- Clicks an ophthalmoscope's focusing wheel into each of its 28 positions and centres a lens on the sight line.
- Datum: the bottom of the wheel's uppermost scallop. Scallops are 0.8 mm deep with a 3.6 mm radius; the wheel's rim is 3 mm wide.
- The button rides up and down between two guides, 4.5 mm apart at the back and, with their draft, 4.59 mm at the front, from 1.3 to 4.3 mm above the datum.
- A leaf spring, 3 mm wide, lies straight at 4.5 mm above the datum and yields at about 2.8 N/mm. Seated force wanted: 1 to 2 N.
- Front to back there is 4.5 mm of room.
- The wheel's plastic rim rubs under it at every click, without oil.
- One per head, 50,000 a year.

It rubs dry on plastic, so I mould it in acetal. Its height sets the click: at 5 mm it bows the leaf by 0.5 mm, which gives 0.5 x 2.8 = 1.4 N when seated.

The nose has a 3 mm radius, smaller than the scallop's 3.6 mm. It therefore touches at the very bottom and pulls the wheel to one definite place, where a larger radius would rest on the scallop's two edges. The nose rises 0.96 mm to its shoulders, more than the scallop's depth, so the crests meet only the curve.

The button is 4.4 mm wide in front and its draft narrows it to 4.32 mm behind, the way the guides close in, so it has 0.19 mm of play all along. That lets a scallop stand 0.09 mm to either side. The lenses lie 19.3 mm from the wheel's axis and the scallops 24.6 mm, so this puts a lens 0.09 x 19.3 / 24.6 = 0.07 mm off centre. Even at 40 dioptres, the strongest, that shifts the view by only 0.07 x 40 = about 3 mm at a metre, which doesn't show. The button is 4 mm thick, which covers the whole rim and still slides freely in its room. A 2 mm hole through the middle keeps the walls even, so the flanks that run in the guides don't sink.

CAD program (FreeCAD, mm):

```python
"""Index button."""

from math import radians, tan

import FreeCAD as App
import Part
from FreeCAD import Vector

THIN = 1.2
DRAFT = 0.6
BUTTON_W, BUTTON_H, BUTTON_T, NOSE_R = 4.4, 5, 4, 3

inset = BUTTON_T * tan(radians(DRAFT))

# Drafted sides and back; the wedge narrows along Y, so stand it up along Z
block = Part.makeWedge(
    -BUTTON_W / 2, 0, -BUTTON_H,
    -BUTTON_H + inset, -BUTTON_W / 2 + inset,
    BUTTON_W / 2, BUTTON_T, 1,
    1, BUTTON_W / 2 - inset,
)
block.rotate(Vector(0, 0, 0), Vector(1, 0, 0), 90)

# Drafted round nose
nose = Part.makeCone(NOSE_R, NOSE_R - inset, BUTTON_T, Vector(0, NOSE_R, 0))
button = block.common(nose)

bore = Part.makeCylinder(
    BUTTON_W / 2 - THIN, 3 * BUTTON_T, Vector(0, BUTTON_H / 2, -BUTTON_T)
)

result = button.cut(bore)
Part.show(result)
```
